The motor on top of an exoskeleton's knee drive needs a cover that lets air through and keeps fingers and clothing out. It is split along the motor's axis so that it can go on after wiring, and this is one of the two halves; 200 a year. Take the top of the drive housing as z = 0 on the motor's axis. The housing is 40 mm wide and 72 mm deep, with M3 threads in its side 30 mm in front of and behind the axis at z −49. Side panels on it end at z −58. Above it stand the motor, 55 mm across up to z 72.5, and its brake, 56 mm across up to z 102.5, with solder tags that stand out 3 mm behind it and screw heads that end at z 106. Motor, encoder and brake wires run down behind the motor and along the housing's rear face. The cover carries no load beyond knocks and hands.

Nothing here carries load and the shape is hollow and slotted, so at 200 a year it is printed in PETG, lying on its split face.

The wall is 2 mm. The barrel is 70 mm outside and narrows slightly upward, which leaves 4.6 mm of air round the brake and 1.4 mm at its solder tags. The dome ends at z 114. With an even wall its rounding would pass only 0.6 mm from the brake's top edge. The screws have 0.2 mm of play to each side and stand 60 mm apart, so the cover can lean by 1.0 mm at that edge, 151 mm above them, which closes the slanting gap by 0.7 mm. In both halves the inside of the rounding therefore has a radius of 20.7 mm instead of 22 mm. This leaves a 1.5 mm wall there, 1.7 mm of air at the screw heads and 1.1 mm at the brake's edge, of which 0.4 mm remains for the scatter of the print, about 0.3 mm at this size. The wall behind the blind slots stays as thick as it was. A collar reaches down over the housing to z −57, 1 mm above the side panels, and takes two M3 screws, so each half is held on its own side.

Air passes through 3 mm slots at 8 mm pitch, too narrow for a finger. Two more rows under the dome are blind. Behind the barrel a duct, 12 mm wide inside over both halves, leads the wires down and is open at its foot. There is also a shallow hollow block at the front.

The model, in CadQuery:

```python
"""Knee cap right half. z = 0 is on the motor's axis, 187 mm below the top of the drive housing; y points backward."""

import math
import cadquery as cq

BOX_HALF = 20
BOX_DEEP = 36
CAP_BOLTS = [(-30, 138), (30, 138)]
CAP_R = 35
CAP_WALL = 2
CROWN_RELIEF = 1.3  # the dome's rounding is this much tighter inside than an even wall's, for air at the brake's top edge
COLLAR_Z = 130
COLLAR_TOP = 198
KNEE_CAP_TOP = 301
VENT_PITCH = 8
CLEAR = {3: 3.4, 4: 4.5, 5: 5.5, 6: 6.6, 8: 9}


def polar(r, angle):
    return r * math.cos(math.radians(angle)), r * math.sin(math.radians(angle))


def swung(point, angle):
    """A point of a sketch, turned about the origin."""
    c, s = polar(1, angle)
    return point[0] * c - point[1] * s, point[0] * s + point[1] * c


def arc_slot(z, r, a, b, wide, high):
    """A slot with round ends along a circle about the z axis, from angle a up to b."""
    mid, h = (a + b) / 2, wide / 2
    return (
        cq.Workplane("XY", origin=(0, 0, z))
        .moveTo(*polar(r + h, a))
        .threePointArc(polar(r + h, mid), polar(r + h, b))
        .threePointArc(swung((r, h), b), polar(r - h, b))
        .threePointArc(polar(r - h, mid), polar(r - h, a))
        .threePointArc(swung((r, -h), a), polar(r + h, a))
        .close()
        .extrude(high)
    )


def barrel(foot_d, foot_z, d, top, crown):
    """The round body: a cone that runs into the barrel, with a rounded crown."""
    profile = (
        cq.Sketch()
        .polygon([
            (0, foot_z),
            (foot_d / 2, foot_z),
            (d / 2, COLLAR_TOP - 4),
            ((d - 1) / 2, top),
            (0, top),
            (0, foot_z),
        ])
        .vertices(">X")
        .fillet(60)
        .reset()
        .vertices(">XY")
        .fillet(crown)
        .reset()
    )
    return cq.Workplane("XZ").placeSketch(profile).revolve(360, (0, 0, 0), (0, 1, 0))


def duct(points, half_width, r):
    """The wire duct's block, rounded at its upper rear edge."""
    return (
        cq.Workplane("YZ")
        .polyline(points)
        .close()
        .extrude(half_width, both=True)
        .edges("|X")
        .edges(">Y")
        .edges(">Z")
        .fillet(r)
    )


def cap_half(top, crown, front):
    """Half of a vented motor cap: barrel, cone, collar, the block in front and the wire duct behind."""
    d, w = 2 * CAP_R, CAP_WALL
    collar = (
        cq.Workplane("XY", origin=(0, 0, COLLAR_Z))
        .rect(2 * (BOX_HALF + w), 2 * (BOX_DEEP + w + 0.3))
        .extrude(COLLAR_TOP - COLLAR_Z)
        .edges("|Z")
        .fillet(3)
        .faces(">Z")
        .edges()
        .chamfer(2.5)
    )
    block = (
        cq.Workplane("YZ")
        .polyline([(-30, COLLAR_Z), (-front, COLLAR_Z), (-front, COLLAR_TOP + 2), (-30, COLLAR_TOP + 10)])
        .close()
        .extrude(13, both=True)
        .edges("|X")
        .edges("<Y")
        .edges("<Z")
        .fillet(3)
        .edges("|X")
        .edges("<Y")
        .edges(">Z")
        .fillet(5)
    )
    cap = (
        collar
        .union(barrel(40, 146, d, top, crown))
        .union(block)
        .union(duct([(28, COLLAR_Z), (46, COLLAR_Z), (46, 256), (28, 262)], 8, 8))
    )

    collar_room = (
        cq.Workplane("XY", origin=(0, 0, COLLAR_Z))
        .rect(2 * BOX_HALF, 2 * (BOX_DEEP + 0.3))
        .extrude(COLLAR_TOP - 5 - COLLAR_Z)
    )
    block_room = (
        cq.Workplane("YZ")
        .moveTo((w - front - 28) / 2, (COLLAR_Z + w + COLLAR_TOP) / 2)
        .rect(front - w - 28, COLLAR_TOP - COLLAR_Z - w)
        .extrude(11, both=True)
        .edges("|X")
        .fillet(3)
    )
    duct_mouth = cq.Workplane("XY", origin=(0, 37, COLLAR_Z)).rect(12, 14).extrude(w)
    cap = (
        cap
        .cut(barrel(40 - 2 * w, 147, d - 2 * w, top - w, crown - w - CROWN_RELIEF))
        .cut(collar_room)
        .cut(block_room)
        .cut(duct([(26, COLLAR_Z + w), (44, COLLAR_Z + w), (44, 254), (26, 260)], 6, 7))
        .cut(duct_mouth)
    )

    for z in range(172, top - crown - 12, VENT_PITCH):
        spread = min(21, 8 + (z - 172) / 2)
        for a, b in [(-spread, spread)] + [(33, 66), (-76, -33)] * (z > COLLAR_TOP + 10):
            cap = cap.cut(
                cq.Workplane("XY", origin=(0, 0, z))
                .polyline([polar(20, a), polar(45, a), polar(45, b), polar(20, b)])
                .close()
                .extrude(3)
            )
    for slot_z in (z + VENT_PITCH, z + 1.8 * VENT_PITCH):  # blind slots under the knee's dome
        cap = cap.cut(arc_slot(slot_z, CAP_R + 1, -12, 12, 4.4, 3))

    cap = cap.cut(cq.Workplane("YZ").pushPoints(CAP_BOLTS).circle(CLEAR[3] / 2).extrude(30))

    half_space = cq.Workplane("XY", origin=(0, 0, COLLAR_Z - 10)).box(
        100, 200, top - COLLAR_Z + 20, centered=(False, True, False)
    )
    return cap.intersect(half_space)


def make_knee_cap_left_half():
    return cap_half(KNEE_CAP_TOP, 24, 46)


result = make_knee_cap_left_half().mirror("YZ")
```
